- Joins two cross-shaped axles end to end, under a student robot, into one tie between its side frames.
- Each axle is 4.8 mm over four blades 1.8 mm thick. Its end lies 0.2 mm from the joint's middle, and its last 0.6 mm is tapered.
- Both axles have their blades at the same angle.
- The joint is pulled with about 3 N while the robot stands. It also sees up to 150 N mm of bending when a student lifts the robot by it.
- It must hold by grip alone, yet come apart by hand, again and again.
- One per robot: 50,000 a year.

Grip without a fastener means a hole slightly smaller than the axle. The cross-shaped hole is drafted from both ends and narrows to 0.08 mm under the axle's size at the middle, so the last few millimetres of each axle are held and the rest slides in easily. A 0.3 mm chamfer at each mouth guides the blades. Whether the grip holds 3 N after many uses is to be tested.

The sleeve is 15.8 mm long, which gives each axle 7.7 mm of engagement. Its waist is 6.8 mm across and leaves 1 mm of wall over the blade tips; a flange of 7.6 mm at each end stiffens the mouths and gives fingers a hold. In bending, 150 N mm on about 25 mm³ is 6 MPa.

It is moulded in ABS, stiff enough to keep its grip. The mould parts along the axis for the flanges, and two slides form the hole.

The part in build123d (millimetres):

```python
"""Axle joiner."""

import math
from build123d import *

FINE_DRAFT = 0.6  # in seats, on ribs and on tall walls
LEAD_IN = 0.3
PITCH = 8
BEAM_T = 7.8
AXLE_D = 4.8
AXLE_BLADE = 1.8
AXLE_GRIP = 0.08  # by which a cross hole is tighter than its axle; it is meant to be slid along by hand
BUSH_D = 7.6
BUSH_WAIST_D = 6.8
BUSH_FLANGE = 1


def polar(length, angle, start=(0, 0)):
    return start[0] + length * math.cos(math.radians(angle)), start[1] + length * math.sin(math.radians(angle))


def cross(tight=0.0, at=(0, 0), turn=0.0):
    """The section of an axle."""
    r, flank = (AXLE_D - tight) / 2, (AXLE_BLADE - tight) / 2
    tip = math.degrees(math.asin(flank / r))
    with BuildSketch() as sketch:
        with BuildLine():
            for blade in (0, 90, 180, 270):
                ThreePointArc(polar(r, blade - tip), polar(r, blade), polar(r, blade + tip))
                Polyline(polar(r, blade + tip), polar(flank * math.sqrt(2), blade + 45), polar(r, blade + 90 - tip))
        make_face()
    return sketch.sketch.moved(Location(at, turn))


def turned(profile, mirrored=False, arc=360):
    """A body round Z from (r, z) corners; mirrored: the corners are those of the upper half."""
    corners = profile + [(r, -z) for r, z in reversed(profile) if z] if mirrored else profile
    with BuildPart() as body:
        with BuildSketch(Plane.XZ):
            Polygon(*corners, align=None)
        revolve(axis=Axis.Z, revolution_arc=arc)
    return body.part


def cross_core(z0, z1, at=(0, 0), turn=0.0, on=Plane.XY):
    """Chamfered at its mouth, z0; from there it is drafted to z1, where it grips the axle."""
    throat = z0 + math.copysign(LEAD_IN, z1 - z0)
    loose = AXLE_GRIP - 2 * abs(z1 - throat) * math.tan(math.radians(FINE_DRAFT))
    return loft([cross(tight, at, turn).moved(on.location * Pos(0, 0, z)) for z, tight in ((z0, loose - 2 * LEAD_IN), (throat, loose), (z1, AXLE_GRIP))],
        ruled=True, mode=Mode.PRIVATE)


def cross_pocket(z0, z1, at=(0, 0), turn=0.0, on=Plane.XY):
    add(cross_core(z0, z1, at, turn, on), mode=Mode.SUBTRACT)


def cross_hole(half=BEAM_T / 2, at=(0, 0), turn=0.0, on=Plane.XY):
    for way in (1, -1):
        cross_pocket(way * half, 0, at, turn, on)


length = BEAM_T + PITCH

half = length / 2
with BuildPart() as sleeve:
    add(turned([(BUSH_WAIST_D / 2, half - BUSH_FLANGE - 0.5), (BUSH_D / 2, half - BUSH_FLANGE), (BUSH_D / 2, half), (0, half)], mirrored=True))
    cross_hole(half)

result = sleeve.part
```
